- Shaft of a hand-moved, braked pivot. The same pivot serves three axes of a microscope's suspension, so 450 are needed a year.
- Datum: the mounting face, z = 0.
- It mounts either on a housing with four M5 threads on a 44 mm circle, or under a slide bed whose four M4 screws sit at ±9 × ±9 mm.
- Bearings 25 × 47 × 12 at z 14–26 and 32–44, with a 6 mm spacer between their inner rings.
- Brake hub, bore 20, at z 44–74, with a 4 mm tongue at z 63–74; then a 1 mm tab washer and an M20 × 1 nut up to z 81.
- A 5 mm pin at radius 28, midway between two of the M5 holes, must meet stop pins in the housing. These end at z 9.5, in a recess of 66 mm.
- Loads: 100 N sideways, 535 mm from the mounting face; 6 N·m from the brake.
- Operating theatre.

One shaft has to suit two kinds of mounting, so its flange carries both hole patterns: four countersunk M5 holes from behind and four M4 threads in the face. The flange is 64 mm across and 9 mm thick, which clears the housing's recess and its stop pins.

It is turned from stainless 303, which cuts well and needs no coating on its fits. Both bearing seats and the thread are made in one chucking, so they run true to each other.

A 31 mm shoulder backs the first bearing. The 25 mm seat ends at z 43.7, just inside the second one, so the nut clamps hub, rings and spacer in one stack. A 4 mm keyway runs out at the shaft's end and takes both the hub's tongue and the washer's.

At the shoulder the side load gives 100 × 521 = 52 N·m. With the 10 mm bore, the 25 mm section sees 52,000 / 1,495 = 35 MPa. The stop pin is pressed into a through hole.

CAD program (build123d, mm):

```python
"""Wrist shaft."""

from functools import cache
from math import acos, cos, radians, sin, tan
from build123d import *

WRIST_L = 74
WRIST_SEATS = (14, 32)
WRIST_STOP_R = 28
WRIST_END = 83
PITCH = {3: 0.5, 4: 0.7, 5: 0.8, 6: 1, 8: 1.25, 10: 1.5, 12: 1.75, 16: 2}
CLEAR = {3: 3.4, 4: 4.5, 5: 5.5, 6: 6.6, 8: 9, 10: 11}
X, Y, Z = Vector(1, 0, 0), Vector(0, 1, 0), Vector(0, 0, 1)
HERE, OVER = Location(), Rot(180, 0, 0)
FACING = Plane.XZ.location


def at(origin, z=Z, x=None):
    return Plane(origin=origin, x_dir=x, z_dir=z).location


def polar(r, angle):
    return r * cos(radians(angle)), r * sin(radians(angle))


def ring(r, count, start=0):
    return [polar(r, start + 360 * k / count) for k in range(count)]


def grid(x, y):
    return [(a, b) for a in (-x, x) for b in (-y, y)]


def ups(spots, z):
    """Places that look up; a hole or screw goes in against a place's z."""
    return [Pos(x, y, z) for x, y in spots]


def downs(spots, z):
    return [Pos(x, y, z) * OVER for x, y in spots]


def spot(frame, *point):
    return (frame * Pos(*point)).position


def way(frame, direction=Z):
    return spot(frame, *direction) - frame.position


ADD = Mode.ADD
CUT = Mode.SUBTRACT
HOLES, PROFILES = [], []  # a record of the holes, which nothing here reads, and the turned outlines, of which spun revolves the latest


def outline(*corners):
    """A polygon through (x, y) or (x, y, radius)."""
    points, ends = [Vector(c[0], c[1]) for c in corners], []
    for k, corner in enumerate(corners):
        p, r = points[k], corner[2] if len(corner) > 2 else 0
        back, on = (points[k - 1] - p).normalized(), (points[(k + 1) % len(points)] - p).normalized()
        half = acos(max(-1, min(1, back.dot(on)))) / 2
        ends.append((p + back * r / tan(half), p + (back + on).normalized() * (r / sin(half) - r), p + on * r / tan(half)) if r else (p, None, p))
    with BuildSketch() as sketch:
        with BuildLine():
            for (start, middle, end), (following, _, _) in zip(ends, ends[1:] + ends[:1]):
                if middle is not None:
                    ThreePointArc(start, middle, end)
                if (following - end).length > 1e-6:
                    Line(end, following)
        make_face()
    return sketch.face()


def rect(x0, x1, y0, y1, r=0):
    return outline((x0, y0, r), (x1, y0, r), (x1, y1, r), (x0, y1, r))


def slab(face, z0, z1, mode=ADD, on=HERE, taper=0):
    """The sketch extruded from height z0 to z1."""
    face = face if (face.normal_at().Z > 0) == (z1 > z0) else -face
    return extrude(on * Pos(0, 0, z0) * face, amount=abs(z1 - z0), taper=taper, mode=mode)


def chamfered(corners):
    points, out = [Vector(c[0] / 2, c[1]) for c in corners], []
    for k, (p, corner) in enumerate(zip(points, corners)):
        cut = [p + (q - p).normalized() * corner[2] for q in (points[k - 1], points[(k + 1) % len(points)])] if len(corner) > 2 else [p]
        out += [(q.X, q.Y) for q in cut]
    return out


def spun(*corners, mode=ADD, on=HERE):
    """A body of revolution about z through (diameter, z) or (diameter, z, chamfer)."""
    PROFILES.append(chamfered(corners))
    revolve(on * FACING * outline(*PROFILES[-1]), Axis(on.position, way(on)), mode=mode)


def holes(places, d, depth, tap=0, thread=0, sink=0, ream=False, flat=False, pitch=0):
    """Drilled holes, with the drill's point; tapped (at the major diameter), countersunk or reamed."""
    r, mouth = d / 2, (tap or d) / 2
    top = [(sink / 2, 0), (mouth, mouth - sink / 2)] if sink else [(mouth, 0)]
    middle = [(mouth, -thread), (r, -thread)] if tap else []
    cutter = Solid.revolve(FACING * outline((0, 0), *top, *middle, (r, -depth), (0, -depth - (0 if flat else 0.6 * r))), 360, Axis.Z)
    add([cutter.moved(p) for p in places], mode=CUT)
    HOLES.extend(dict(place=p, d=d, depth=depth, tap=tap, thread=thread, sink=sink, ream=ream, flat=flat, pitch=pitch) for p in places)


def tapped(places, m, thread, fine=0):
    pitch = fine or PITCH[m]
    holes(places, round(m - pitch + 0.01, 1), thread + 2 * pitch, m, thread, pitch=fine)


def sunk(places, m, depth):
    """For countersunk screws to ISO 10642."""
    holes(places, CLEAR[m], depth, sink=2.24 * m)


def reamed(places, d, depth):
    holes(places, d, depth, ream=True)


def pinned(places, d, depth):
    """Reamed undersize, for a hardened pin that must stay."""
    reamed(places, round(d - (0.03 if d > 6 else 0.02), 2), depth)


KEY_L, KEY_W = 25, 8


def key_slot(length=KEY_L, width=KEY_W):
    return rect(-width / 2, width / 2, -length / 2, length / 2, width / 2)


TIP_BOLTS = ring(22, 4, 45)
BED_BOLTS = grid(9, 9)
WRIST_KEY, WRIST_KEY_L = at((0, 8.5, WRIST_L), Y, X), 28


@cache
def make_wrist_shaft():
    with BuildPart() as shaft:
        spun((10, 0, 0.5), (64, 0, 0.5), (64, 9, 0.5), (31, 9), (31, WRIST_SEATS[0]), (25, WRIST_SEATS[0]), (25, WRIST_SEATS[1] + 11.7, 0.5), (20, WRIST_SEATS[1] + 11.7), (20, WRIST_END, 0.8), (10, WRIST_END))
        slab(key_slot(WRIST_KEY_L, 4), 0, 3, CUT, WRIST_KEY)
        tapped(downs(BED_BOLTS, 0), 4, 7.2)
        sunk(ups(TIP_BOLTS, 9), 5, 10)
        pinned(downs([(WRIST_STOP_R, 0)], 0), 5, 11)
    return shaft.part


result = make_wrist_shaft()
```
